Something must hold the glass pane in a vacuum oven's door from the front, and let a technician change it with a screwdriver.

Measure from the window's centre and from the flat land on the door frame.

- Land: 266 mm square outside, round a 234 mm square pocket.
- Twelve M4 tapped holes in the land, 125 mm out on each side, at 0 and ±90 mm along it.
- A silicone seal stands 1.2 mm proud of the land until it is pressed down. Its bead is 4 mm wide, on a 222 mm square.
- The door cover's inner face is 6.5 mm in front of the land. Screw heads, 3.1 mm high, must also fit under it.
- The cover's window is 200 mm square; nothing may show inside it.
- Outward push on the pane: up to 0.1 bar over the 222 mm square.
- Yearly need: 400.

Flat plate does this job. The retainer is a square ring, laser cut from 3 mm S235 and blackened, so it needs neither bending nor a tool at 400 a year.

Thickness comes from the space under the cover: 3 mm of plate and 3.1 mm of screw head leave 0.4 mm of the 6.5 mm.

The outside matches the 266 mm land. The plate therefore comes to rest on metal, and the pocket's depth, not the technician's torque, sets how far the seals are squeezed. The opening is 206 mm square. Its edge stays hidden, 3 mm outside the cover's window, and the plate still reaches 6 mm inward past the bead.

Overpressure pushes out with 0.01 x 222² = 493 N, or 0.56 N per mm of bead. Between screws 90 mm apart the 30 mm wide ring bends at about 0.56 x 90² / 8 / (30 x 3² / 6) = 13 MPa, with the seal's own squeeze to add. The twelve holes are 4.5 mm for M4.

The part in CadQuery (millimetres):

```python
"""Retainer."""

import cadquery as cq

CLEAR = {3: 3.4, 4: 4.5, 5: 5.5, 8: 9}
WINDOW = 200
POCKET_R = 10
LAND = 266
RETAINER_T, RETAINER_SCREWS = 3, [(x, 125) for x in (-90, 0, 90)]  # on each side


def four_sides(points):
    return [p for x, y in points for p in ((x, y), (-y, x), (-x, -y), (y, -x))]


def square(size, r, z0, z1):
    return (
        cq.Workplane("XY", origin=(0, 0, z0))
        .rect(size, size)
        .extrude(z1 - z0)
        .edges("|Z")
        .fillet(r)
    )


result = (
    square(LAND, POCKET_R, 0, RETAINER_T)
    .cut(square(WINDOW + 6, POCKET_R, 0, RETAINER_T))
    .faces(">Z")
    .workplane(origin=(0, 0, 0))
    .pushPoints(four_sides(RETAINER_SCREWS))
    .hole(CLEAR[4])
)
```
